- This fitting joins a cross tie to the rear of the left skid on a spraying quadcopter.
- Datum: where the tie's axis meets the skid tube's axis. x runs down the tube, y inward along the tie, z up and square to both.
- Skid tube: 28.6 mm. It is 4.3° off square to the tie and moves outward as it descends.
- Tie: 22.2 mm tube ending at y 17, with 4.5 mm holes along z at y 32 and 54.
- A cap covers the tube's outer half, centred 8 mm down the tube. Its two eyes, 21 mm apart, hold a 3 mm pin parallel to the tube and 18.6 mm below its axis. It has two M4 threads 18.2 mm above the axis, 13 mm each side of the cap's middle. A peg in its middle enters a 6 mm hole in the tube, so that the sleeve can neither turn nor slide.
- Load: up to 40 N m bending the tie up or down, and 0.2 kN along it.
- Mud, rain, fertiliser. Yearly need: 2,000.

Two tubes cross slightly off square, so the piece needs a skewed saddle and a straight socket in one body. I die-cast it in A380 and finish the socket's bore and the cross holes in a jig.

The saddle is half a sleeve, 52 mm long with a 2.7 mm wall. One eye, 19.4 mm long, fits between the cap's eyes and turns on their pin. Two screws on the opposite side, in 9 mm bosses, then draw the halves shut. They go in from the inboard side. Each half stops 1 mm short of the tube's middle, so the clamp closes on the tube before the halves touch.

The tie's socket reaches 64 mm from the datum and is bored 22.5 mm. Its outside tapers by 0.6° for the mould, which leaves 3 mm of wall at the root and 2.4 mm at the mouth. At the inner bolt, 40 N m gives about 40 MPa, a quarter of the yield.

The part in CadQuery (millimetres):

```python
"""Skid tee rear left."""

import math
import cadquery as cq

CORE_DRAFT = 2  # degrees, on the bosses, and on the half sleeve on top of its skew
SEAT_DRAFT = 0.6  # on the outside of the tie's socket
CLEAR = {3: 3.4, 4: 4.5, 5: 5.5, 6: 6.6, 8: 8.4}  # clearance holes


def sin(angle):
    return math.sin(math.radians(angle))


def cos(angle):
    return math.cos(math.radians(angle))


def tan(angle):
    return math.tan(math.radians(angle))


FRAME_SLOPE = 12  # the slope of the quadcopter's frame in degrees
CLAMP_GAP = 1
SKID_D = 28.575
SKID_SPLAY = 7.3
FOOT_D = 48
ARCH_Z = 137
TEE_REACH = 64

# the rear straight of the bow's arch, along and across the beams
run, rise = 256 - 154, FOOT_D / 2 - ARCH_Z
along = run * cos(FRAME_SLOPE) - rise * sin(FRAME_SLOPE)
across = (run * sin(FRAME_SLOPE) + rise * cos(FRAME_SLOPE)) / cos(SKID_SPLAY)
TEE_SKEW = math.degrees(math.asin(sin(SKID_SPLAY) * across / math.hypot(along, across)))  # the ties run square to the aircraft, not to the bow
TEE_BOLTS = (32, 54)
TEE_OUT = 27.6
TEE_L, TEE_R, TEE_DROP = 52, 17, 8  # the sleeve's middle lies so far down the bow from the tie
TEE_PIN, TEE_PIN_Z, TEE_EYE, TEE_KNUCKLE, TEE_PLAY = (3, 40), -18.6, 8.4, 10, 0.3
TEE_SCREWS, TEE_BOSS = [(x, 18.2) for x in (-13, 13)], (9.4, 9)

# The middle of the sleeve, x along the bow.
saddle = cq.Location((0, 0, 0), (0, 0, 1), TEE_SKEW) * cq.Location((TEE_DROP, 0, 0))


def on_saddle(body):
    return cq.Workplane(obj=body.val().moved(saddle))


def tee_notches(half, draft):
    """Room for the other half's eyes."""
    flare = (TEE_EYE / 2 + 3) * tan(draft)
    x0, x1 = half + 1 - flare, TEE_L + flare
    z = -1.25 * TEE_R
    return (
        cq.Workplane("ZX", origin=(0, -3, 0))
        .pushPoints([(z, -(x0 + x1) / 2), (z, (x0 + x1) / 2)])
        .rect(1.5 * TEE_R, x1 - x0)
        .extrude(TEE_EYE / 2 - CLAMP_GAP + TEE_PLAY + 3, taper=draft)
    )


def tee_eye(half, draft):
    plane = cq.Workplane("YZ", origin=(-half - 1, 0, 0))
    web = (
        plane.polyline([(CLAMP_GAP, TEE_PIN_Z), (CLAMP_GAP + 2.6, TEE_PIN_Z - 3.2), (10, -12), (CLAMP_GAP, -12)])
        .close()
        .extrude(2 * half + 2)
    )
    # narrows both ways from the parting
    sides = (
        cq.Workplane("XZ", origin=(0, CLAMP_GAP, 0))
        .center(0, -TEE_R)
        .rect(2 * half, 2 * TEE_R)
        .extrude(10, both=True, taper=draft)
    )
    return (
        cq.Workplane("YZ", origin=(-half - 1, 0, 0))
        .center(CLAMP_GAP, TEE_PIN_Z)
        .circle(TEE_EYE / 2)
        .extrude(2 * half + 2)
        .union(web)
        .intersect(sides)
    )


def tee_shell(half, draft):
    """Half of the sleeve, on the +y side, with its share of the hinge; the tube's seat is cut later."""
    block = (
        cq.Workplane("ZX", origin=(0, CLAMP_GAP, 0))
        .rect(4 * TEE_R, TEE_L)
        .extrude(TEE_R + 1 - CLAMP_GAP, taper=draft)
    )
    return (
        cq.Workplane("YZ", origin=(-TEE_L, 0, 0))
        .circle(TEE_R)
        .extrude(2 * TEE_L)
        .intersect(block)
        .cut(tee_notches(half, draft))
        .union(tee_eye(half, draft))
    )


def tee_boss(x, z):
    """A screw boss, drafted along the tie and cut to the height of the sleeve's flange."""
    r = TEE_BOSS[0] / 2
    middle = CLAMP_GAP + TEE_BOSS[1] / 2
    at_x, at_y, _ = (saddle * cq.Location((x, middle, z))).toTuple()[0]
    profile = cq.Sketch().rect(3 * r, 2 * r).vertices(">X").fillet(r - 0.1)
    layer = cq.Workplane("XY").box(2 * TEE_L, TEE_BOSS[1], 2 * TEE_R).translate((0, middle, TEE_R))
    return (
        cq.Workplane("ZX", origin=(at_x, at_y - middle - 4, z - r / 2))
        .placeSketch(profile)
        .extrude(TEE_BOSS[1] + 9, taper=CORE_DRAFT)
        .intersect(on_saddle(layer))
    )


# y runs along the tie
tee = on_saddle(tee_shell(TEE_KNUCKLE - TEE_PLAY, abs(TEE_SKEW) + CORE_DRAFT))
for x, z in TEE_SCREWS:
    tee = tee.union(tee_boss(x, z))

socket_r, socket_l = (TEE_OUT + 1) / 2, TEE_REACH - 5
socket = cq.Solid.makeCone(
    socket_r, socket_r - socket_l * tan(SEAT_DRAFT), socket_l, cq.Vector(0, 5, 0), cq.Vector(0, 1, 0)
)
tee = tee.union(cq.Workplane(obj=socket))

# the skid's seat, the clamp's screws and the hinge pin
seat = cq.Workplane("YZ", origin=(-TEE_L, 0, 0)).circle(SKID_D / 2).extrude(2 * TEE_L)
screws = (
    cq.Workplane("ZX", origin=(0, CLAMP_GAP - 0.5, 0))
    .pushPoints([(z, x) for x, z in TEE_SCREWS])
    .circle(CLEAR[4] / 2)
    .extrude(TEE_BOSS[1] + 1.5)
)
pin = (
    cq.Workplane("YZ", origin=(-TEE_KNUCKLE - 0.5, 0, TEE_PIN_Z))
    .circle((TEE_PIN[0] + 0.1) / 2)
    .extrude(2 * TEE_KNUCKLE + 1.5)
)
for tool in (seat, screws, pin):
    tee = tee.cut(on_saddle(tool))

# the tie's bore and its bolts
bore = cq.Workplane("ZX", origin=(0, 4, 0)).circle(22.5 / 2).extrude(TEE_REACH - 3.5)
bolts = (
    cq.Workplane("XY")
    .pushPoints([(0, y) for y in TEE_BOLTS])
    .circle(CLEAR[4] / 2)
    .extrude(TEE_OUT / 2 + 1, both=True)
)
result = tee.cut(bore).cut(bolts)
```
